A hand hole in the top of a robot's elbow, 46 mm square, lets fitters reach the inner ends of air and signal connectors. It needs a lid that keeps fingers and wires out to IP30 and comes off with a hand tool. From the hole's centre, the milled pad round it extends 34 mm to the front and rear and 31 mm to the left. On the right, air connectors begin at 28.1 mm. Two M3 threads lie 29 mm in front of and behind the centre: the front one is 6 mm deep, and the rear one goes through a wall 4 mm thick. There is no load beyond handling, and 800 lids are used a year.

Nothing but a finger pushes on this lid, so it is a shallow ABS moulding with a 2 mm wall. It measures 54 × 66 mm and stands 6 mm high. That overlaps the hole by 4 mm at the sides and 10 mm at the ends, where the screws are, and clears the air connectors by 1.1 mm.

The top edge is rounded 3.5 mm and the sides have 2° of draft. Each screw sits in a well that opens toward the nearest end and upward, so a two-plate mould without slides forms it. The well leaves 2 mm of plastic under the head, and an M3 button head, 1.65 mm high, stays below the top. Holes of 3.8 mm leave room for thermal growth.

The model, in build123d:

```python
"""Elbow lid. The origin is on the elbow joint's axis: the pad lies at z = 90 and the hole's centre at x = -11, y = -39. The front is toward -y, the left toward -x."""

import math
from collections import namedtuple
from build123d import *

COVER_DRAFT = math.tan(math.radians(2))
COVER_WALL = 2


def rect(u0, u1, v0, v1, r):
    """An outline is a row of circles (u, v, radius), anticlockwise, joined by tangents; a negative radius is a hollow."""
    return [(u0 + r, v0 + r, r), (u1 - r, v0 + r, r), (u1 - r, v1 - r, r), (u0 + r, v1 - r, r)]


ELBOW_TOP = 91
ELBOW_LID, ELBOW_LID_HIGH, ELBOW_LID_SCREWS = rect(-38, 16, -72, -6, 8), 6, [(-11, -68, 270), (-11, -10, 90)]
ELBOW_PAD = ELBOW_TOP - 1
WAYS = {"X": Vector(1, 0, 0), "Y": Vector(0, 1, 0), "Z": Vector(0, 0, 1)}


def point(axis, u, v, w):
    """u and v lie across the axis, in the order x, y, z; w lies along it."""
    return Vector(*{"X": (w, u, v), "Y": (u, w, v), "Z": (u, v, w)}[axis])


def sign(side):
    return -1 if side[0] == "-" else 1


def spot(side, w, u=0, v=0):
    """A place on the face that looks toward side, with its z out of that face."""
    axis = side[-1]
    return Plane(point(axis, u, v, w), point(axis, 1, 0, 0), WAYS[axis] * sign(side)).location


def tangents(circles, grow=0):
    """The straight stretches of an outline, each from one circle to the next."""
    lines = []
    for (u0, v0, r0), (u1, v1, r1) in zip(circles, circles[1:] + circles[:1]):
        out = math.atan2(v1 - v0, u1 - u0) - math.acos((r0 - r1) / math.hypot(u1 - u0, v1 - v0))
        lines.append([(u + (r + grow) * math.cos(out), v + (r + grow) * math.sin(out)) for u, v, r in ((u0, v0, r0), (u1, v1, r1))])
    return lines


def outline(axis, circles, w, grow=0):
    lines = [[point(axis, *p, w) for p in line] for line in tangents(circles, grow)]
    return Wire([e for (a, b), (c, _) in zip(lines, lines[1:] + lines[:1]) for e in (Edge.make_line(a, b), Edge.make_tangent_arc(b, b - a, c))])


def slab(axis, circles, a, b, grow=0, draft=0):
    """An outline drawn out from a to b, narrowing by the draft."""
    if draft:
        return Solid.make_loft([outline(axis, circles, a, grow), outline(axis, circles, b, grow - draft * abs(b - a))], ruled=True)
    return Solid.extrude(Face(outline(axis, circles, a, grow)), WAYS[axis] * (b - a))


def rod(axis, d, a, b, at=(0, 0), end_d=None):
    plane = Plane(spot("-" + axis if b < a else axis, a, *at[:2]))
    return Solid.make_cylinder(d / 2, abs(b - a), plane) if end_d is None else Solid.make_cone(d / 2, end_d / 2, abs(b - a), plane)


def rounded(solid, side, radius):
    """The solid with the rim of its face toward side rounded."""
    face = solid.faces().sort_by(Axis((0, 0, 0), WAYS[side[-1]] * sign(side)))[-1]
    return solid.fillet(radius, face.outer_wire().edges())


Cover = namedtuple("Cover", "side rim outside inside")  # the two shapes that the mould's halves give
SCREW_WELL, COVER_FLOOR, COVER_HOLE = 6.4, 2, 3.8  # the recess for a screw's head, the plastic under it, and a hole that lets the cover grow


def cover_shapes(side, rim, seat, outside, inside, screws):
    """Sinks a well for each screw into the outside and stands its boss in the inside. A well at the edge opens outward."""
    axis, up = side[-1], sign(side)
    for u, v, *way in screws:
        r = SCREW_WELL / 2
        if way:
            slot = [(u, v, r), (u + 12 * math.cos(math.radians(way[0])), v + 12 * math.sin(math.radians(way[0])), r)]
            well = slab(axis, slot, seat + up * COVER_FLOOR, seat + up * 40, draft=-COVER_DRAFT / 2)
            boss = slab(axis, slot, seat - up * (seat == rim), seat + up * 40, 1.4, -COVER_DRAFT / 2)
        else:
            well = rod(axis, 2 * r, seat + up * COVER_FLOOR, seat + up * 40, (u, v), 2 * r + 1.3)
            boss = rod(axis, 2 * r + 2.8, seat, seat + up * 40, (u, v), 2 * r + 4.2)
        outside = outside - well - rod(axis, COVER_HOLE, seat, seat + up * 5, (u, v), COVER_HOLE + 0.2)
        inside = inside - boss
    return Cover(side, rim, outside, inside)


def hood(side, area, rim, top, edge, wall=0):
    """A drafted body with a rounded top, or the room inside its wall."""
    return rounded(slab(side[-1], area, rim, top - sign(side) * wall, -wall, COVER_DRAFT), side, edge - wall)


def plain_cover(side, area, rim, top, edge, screws):
    return cover_shapes(side, rim, rim, hood(side, area, rim, top, edge), hood(side, area, rim, top, edge, COVER_WALL), screws)


def elbow_lid():
    return plain_cover("+Z", ELBOW_LID, ELBOW_PAD, ELBOW_PAD + ELBOW_LID_HIGH, 3.5, ELBOW_LID_SCREWS)


cover = elbow_lid()

with BuildPart() as shell:
    add(cover.outside)
    add(cover.inside, mode=Mode.SUBTRACT)

result = shell.part
```
